Four folding arms of a quadcopter turn on 6 mm pins, and this deck holds the pins' upper ends at (±60, -76.5) and (±56.5, 103), measured from a point on the body's centreline 90.5 mm behind its front wall, with the nose toward -y; full thrust pushes each pin sideways with 160 N. It rests on M2.5 spacers at x ±45.5, y -47, -21, 50.5 and 79, and at (±29.5, -83), and carries the autopilot on four rubber balls with 5 mm necks at (±24, -22) and (±24, 30), a radio on M2.5 screws at (±39, 90) and a logger at (±22, 56). Leads must pass up through it, the 20 mm wide arms swing 53.5° flush with its underside from 10 mm beyond their pins, and the cover's inner walls stand 49.3 mm from the middle at the waist, where its four vents, 16.6 mm long at y -34.5 and 66.5, stand 0.8 mm further in at the deck's height, and the cover has 0.3 mm of play sideways; we need 150 a year.

The deck mostly works in its own plane, so it can be thin. At 1.5 mm the pins bear with 160 / (6 x 1.5) = 18 MPa, which 7075-T6 carries easily. The electronics on it are light.

It is laser-cut in one outline. The pivot holes and the 4.2 mm holes for pressed-in nuts are then made in a jig, because the pins must stand square and the nuts need a true hole. Pressed nuts give the radio and logger a thread that 1.5 mm of sheet could not. They must be of the hardened stainless grade, since ordinary ones are too soft to bite into 7075-T6.

Eight rounded windows let leads rise to the autopilot and radio and take out mass; one of them, 36 x 60 mm, lies between the four rubber balls. The edge stays 1.1 mm inside the cover's wall. At the four vents a straight edge would leave only 48.5 - 48.2 = 0.3 mm, no more than the cover's play, and a vent could catch on the deck as the cover goes on. So the edge has a notch 0.8 mm deep and 18 mm long at each vent, which gives the 1.1 mm there too, and 0.7 mm at either end of the vent. The corners are cut away where the arms swing.

The model, in CadQuery:

```python
"""Upper plate."""

import math
import cadquery as cq

TUBE = 20
PLATE_T = 1.5
WAIST, NOSE_Y, TAIL_Y = 50.5, -90.5, 118.5
PLAN = [(61.5, NOSE_Y), (75, -72), (WAIST, -45), (WAIST, 77), (70.5, 97), (58, TAIL_Y)]  # left half of the body
WALL = 1.2
PLAY = 0.5
STANDOFF_X, EAR_STANDOFF_Y, SIDE_STANDOFF_Y = 45.5, (-47, 79), (-21, 50.5)
M25_CLEAR = 2.9
CLINCH_HOLE = 4.2
WELL_AT = (29.5, -83)
VENT_Y, VENT_W, VENT_T = (-34.5, 66.5), 16.6, 0.8  # the cover's vents: places, length, and how far they stand inside its wall
FRONT_PIVOT, FRONT_HEADING = (60, -76.5), -36.5
REAR_PIVOT, REAR_HEADING = (56.5, 103), 29.5
FOLD, OVERRUN = 53.5, 1.5  # degrees: the arms' swing, and how far their room runs on past either end of it
PIN_D = 6
SHOULDER = 10
BOARD_Y = 14
TRAY_Y = 4
TRAY_DAMPERS = (48, 52)
RADIO_Y = 90
RADIO_SIZE = (70, 30, 14)
LOGGER_Y = 56
LOGGER_SIZE = (36, 26, 9)
EAR_OUT = 4
BALL_NECK = 5
UPPER_WINDOWS = [(0, -55, 60, 38), (0, TRAY_Y, 36, 60), (0, 58, 30, 34), (0, 95, 50, 26),
                 (32, BOARD_Y, 8, 20), (-32, BOARD_Y, 8, 20), (31, 68, 11, 13), (-31, 68, 11, 13)]


def polar(r, angle):
    return r * math.cos(math.radians(angle)), r * math.sin(math.radians(angle))


def both(half):
    """A left half of an outline or pattern, with its mirror image."""
    return [*half, *[(-x, y) for x, y in reversed(half)]]


def grid(width, length, y=0):
    return both([(width / 2, y - length / 2), (width / 2, y + length / 2)])


EAR_STANDOFFS, SIDE_STANDOFFS = (both([(STANDOFF_X, y) for y in ys]) for ys in (EAR_STANDOFF_Y, SIDE_STANDOFF_Y))
PIVOTS = both([FRONT_PIVOT, REAR_PIVOT])
WELLS = both([WELL_AT])
MODULE_SCREWS = both([(RADIO_SIZE[0] / 2 + EAR_OUT, RADIO_Y), (LOGGER_SIZE[0] / 2 + EAR_OUT, LOGGER_Y)])


def inset(points, by):
    """An anticlockwise polygon with every side moved inward."""
    moved = []
    for a, b, c in zip([points[-1], *points], points, [*points[1:], points[0]]):
        u, v = (cq.Vector(b) - cq.Vector(a)).normalized(), (cq.Vector(c) - cq.Vector(b)).normalized()
        shift = cq.Vector(-u.y - v.y, u.x + v.x, 0) * (by / (1 + u.dot(v)))
        moved.append((b[0] + shift.x, b[1] + shift.y))
    return moved


def swing(pivot, heading, hand):
    """What a left arm passes as it folds, clear of its shoulder. Hand is 1 if it folds clockwise, seen from above."""
    half, near, far = TUBE / 2 + PLAY, SHOULDER - PLAY, SHOULDER - PLAY + 45
    start, end = -OVERRUN, FOLD + OVERRUN

    def at(turn, along, across=0):
        angle = heading - hand * turn
        (x, y), (u, v) = polar(along, angle), polar(across, angle + 90 * hand)
        return pivot[0] + x + u, pivot[1] + y + v

    return (
        cq.Workplane("XY")
        .moveTo(*at(start, near, half))
        .lineTo(*at(start, near))
        .threePointArc(at((start + end) / 2, near), at(end, near))
        .lineTo(*at(end, near, -half))
        .lineTo(*at(end, far, -half))
        .lineTo(*at(start, far, half))
        .close()
        .extrude(PLATE_T)
    )


def window(x, y, width, length, radius=3):
    """A rounded window's block."""
    return cq.Workplane("XY").center(x, y).rect(width, length).extrude(PLATE_T).edges("|Z").fillet(radius)


plate = (
    cq.Workplane("XY")
    .polyline(inset(both(PLAN), WALL + 1.1))
    .close()
    .extrude(PLATE_T)
    .edges("|Z")
    .fillet(5)
)

for room in (swing(FRONT_PIVOT, FRONT_HEADING, 1), swing(REAR_PIVOT, REAR_HEADING, -1)):
    plate = plate.cut(room).cut(room.mirror("YZ"))

for diameter, places in (
    (PIN_D, PIVOTS),
    (M25_CLEAR, EAR_STANDOFFS + SIDE_STANDOFFS + WELLS),
    (CLINCH_HOLE, MODULE_SCREWS),
    (BALL_NECK, grid(*TRAY_DAMPERS, TRAY_Y)),
):
    plate = plate.cut(cq.Workplane("XY").pushPoints(places).circle(diameter / 2).extrude(PLATE_T))

for pane in UPPER_WINDOWS:
    plate = plate.cut(window(*pane))

for x, y in both([(WAIST - WALL, y) for y in VENT_Y]):  # notches, so that the edge clears the vents by 1.1 too
    plate = plate.cut(window(x, y, 2 * (VENT_T + 1.1), VENT_W + 1.4, 0.5))

result = plate
```
